This housing carries the wheel shaft of a small indoor robot, so that the gear motor feels no wheel load. Quantity: 300 a year.

Measure outward from the face of the steel plate it bolts to. The plate has four M5 threads on a 58 mm circle. Two 4 mm dowels stand out 5.7 mm on the same circle, opposite each other and midway between threads; their distance scatters slightly.

- The heads of the motor's four M4 screws stand 4 mm high on the plate, round the coupling. They are 7 mm wide on a 32 mm circle, so 39 mm across outside.
- A 25 mm coupling turns between 5 and 34 mm. Its set screw, at 29 mm, must be reached with the housing fitted.
- Two 6001 bearings (12 x 28 x 8) sit side by side from 38.65 mm. The shaft has a 15 mm collar just inside them.
- The wheel's hub starts at 58.65 mm. Its rim is 85 mm across inside, from 43 mm on.

The tyre carries 90 N upward and up to 90 N sideways, at a radius of 53 mm and 57.65 mm out. Hair and mop water get there.

What matters most here is round and must run true, so the housing is turned from 6061-T6 bar, with the bearing seat and nose in one chucking.

A bell of 41 mm bore clears the motor screws' heads by 1 mm all round, and the coupling by more. A web follows as the bearings' inner stop, open to 24 mm for the shaft's collar. The 36 mm nose ends at 57.65 mm, 1 mm short of the hub. A circlip groove outside the bearings holds them in.

The side force makes 90 x 53 = 4.8 N m. Over 8 mm between bearing centres that is 600 N, and the upward load brings the outer one to about 770 N, which a 6001 stands.

The flange is 68 mm across and 7 mm thick. One dowel has a round hole; the other has a radial slot of 5 x 4.04 mm, so it only stops rotation and takes up the scatter. A 6 mm hole in the bell lets a key reach the set screw.

Hair and mop water would get into plain 6001 bearings, which have no seals, through this hole and the nose's open end. So both bearings are 6001-2RS, sealed on both sides, of the same size and for the same load. A rubber plug shuts the hole once the set screw is tight; inside the bell it has 8 mm before it would meet the coupling.

The part in build123d (millimetres):

```python
"""Bearing housing. A bell over the coupling, and a nose with both bearings.

z runs outward from the motor's face, which lies 6.35 behind the plate's face that the brief measures from.
"""

import math
from build123d import *

CLEAR = {3: 3.4, 4: 4.5, 5: 5.5, 6: 6.6, 8: 9}  # clearance holes
HEAVY = 6.35
FLANGE_D = 68
FLANGE_T = 7
FLANGE_PCD = 58
DOWEL_D = 4
DOWEL_SLOT = (5, 4.04)  # length, width: one dowel places the housing, the other only clocks it
BELL_D, BELL_BORE, BELL_END, NOSE_D, NOSE_BORE, NOSE_END, ACCESS_D = 48, 41, 41, 36, 24, 64, 6
BEARING_D = 28  # two 6001-2RS, sealed against hair and water
BEARING_W = 8
BEARING_Z = 45
CIRCLIP_Z, CIRCLIP_GROOVE, CIRCLIP_W = BEARING_Z + 2 * BEARING_W, 29.4, 1.3  # DIN 472
SET_SCREWS_Z = (17, 35.5)


def rod(d, start, way, length):
    """A round boss or hole from start along way."""
    return Solid.make_cylinder(d / 2, length, Plane(start, z_dir=way))


def polar(r, angle):
    return r * math.cos(math.radians(angle)), r * math.sin(math.radians(angle))


def discs(d, places):
    """Circles for a pattern of holes."""
    return [Face(Wire.make_circle(d / 2, Plane((x, y, 0)))) for x, y in places]


def rims(part, d):
    """The round edges of that diameter."""
    return part.edges().filter_by(GeomType.CIRCLE).filter_by(lambda edge: abs(2 * edge.radius - d) < 0.001).sort_by(Axis.Z)


def sleeve(d, bore, z0, z1):
    return rod(d, (0, 0, z0), (0, 0, 1), z1 - z0) - rod(bore, (0, 0, z0), (0, 0, 1), z1 - z0)


FLANGE_SCREWS = [polar(FLANGE_PCD / 2, 45 + 90 * k) for k in range(4)]

with BuildPart() as housing:
    with BuildSketch(Plane.XZ):
        steps = [(BELL_BORE, HEAVY), (FLANGE_D, HEAVY), (FLANGE_D, HEAVY + FLANGE_T), (BELL_D, HEAVY + FLANGE_T), (BELL_D, BEARING_Z), (NOSE_D, BEARING_Z), (NOSE_D, NOSE_END),
                 (BEARING_D, NOSE_END), (BEARING_D, BEARING_Z), (NOSE_BORE, BEARING_Z), (NOSE_BORE, BELL_END), (BELL_BORE, BELL_END)]
        Polygon(*[(d / 2, z) for d, z in steps], align=None)
    revolve(axis=Axis.Z)
    chamfer([rims(housing, d)[-1] for d in (BEARING_D, NOSE_D, BELL_D, FLANGE_D)] + [rims(housing, BELL_BORE)[0]], 0.5)
    add(sleeve(CIRCLIP_GROOVE, BEARING_D - 1, CIRCLIP_Z, CIRCLIP_Z + CIRCLIP_W), mode=Mode.SUBTRACT)
    with BuildSketch(Plane.XY.offset(HEAVY)):
        add([*discs(CLEAR[5], FLANGE_SCREWS), *discs(DOWEL_D, [(0, -FLANGE_PCD / 2)])])
        with Locations((0, FLANGE_PCD / 2)):
            SlotOverall(*DOWEL_SLOT, rotation=90)
    extrude(amount=FLANGE_T, mode=Mode.SUBTRACT)
    add(rod(ACCESS_D, (0, 0, SET_SCREWS_Z[1]), (1, 0, 0), BELL_D), mode=Mode.SUBTRACT)  # for the coupling's set screw; a rubber plug shuts it

result = housing.part
```
